Between a stepper motor's coupling and the rotor of a removable pump head, this insert passes on the torque without backlash, in both directions and at up to 600 rpm. It sits in a pocket in the coupling's end, 14.6 × 7 mm with 2.5 mm corners and 9 mm deep; the rotor's steel tang, 3 mm thick and 10 mm wide with its tip bevelled by 0.8 mm, is pushed 8 mm into it whenever a head is fitted. The head may sit 0.25 mm off the motor's axis, the motor can give 1.9 N m at most, and a little spilled liquid may get in. 3,000 a year are needed.

No backlash and 0.25 mm of offset call for something elastic that is always under slight pressure. Polyurethane, compression-moulded, is tough enough for the load: at 1.9 N m each half of the tang presses with 1,900 / 6.7 = 284 N on about 5 × 6.4 mm, or 9 MPa on average. How long it lasts at that is to be tested.

The outside is 0.05 mm larger than the pocket all round, so the cushion stays in when a head is pulled off. The slot is 2.9 mm wide for the 3 mm tang. Each wall beside the tang is 2.1 mm thick when free and is squeezed to 2.0 mm, which removes the play; an offset of 0.25 mm squeezes one of them to 1.75 mm.

Lengthwise the slot measures 10.6 mm and leaves 0.3 mm at each end of the tang, so an offset that way meets hardly any rubber. A 0.8 mm bevel round the slot's mouth leads the tang in. All walls are about 2.1 mm, so they cure evenly.

The model, in FreeCAD:

```python
"""Cushion. Fills the coupling's pocket and grips the rotor's tang; it takes up a head that sits 0.25 off the motor's axis."""

import FreeCAD as App
import Part
from FreeCAD import Vector

PLAY = 0.2
MAIN_BEARING = (10, 19, 5, 12.9)
TANG = 3
TANG_LEAD = 0.8
POCKET = (14.6, 7, 2.5)
POCKET_DEEP = 9
JOURNAL_D = MAIN_BEARING[0] + 0.004

SQUEEZE = 0.05
length = POCKET[0] + 2 * SQUEEZE
width = POCKET[1] + 2 * SQUEEZE
slot_length = JOURNAL_D + 3 * PLAY
slot_width = TANG - 0.1

cushion = Part.makeBox(length, width, POCKET_DEEP, Vector(-length / 2, -width / 2, 0))
upright = [e for e in cushion.Edges if abs(e.CenterOfMass.z - POCKET_DEEP / 2) < 0.01]
cushion = cushion.makeFillet(POCKET[2] + SQUEEZE, upright)

slot = Part.makeBox(slot_length, slot_width, POCKET_DEEP, Vector(-slot_length / 2, -slot_width / 2, 0))
cushion = cushion.cut(slot)

# top edges of the slot
lead = [
    e for e in cushion.Edges
    if abs(e.CenterOfMass.z - POCKET_DEEP) < 0.01
    and abs(e.CenterOfMass.x) < slot_length / 2 + 0.01
    and abs(e.CenterOfMass.y) < slot_width / 2 + 0.01
]
cushion = cushion.makeChamfer(TANG_LEAD, lead)

result = cushion
Part.show(result)
```
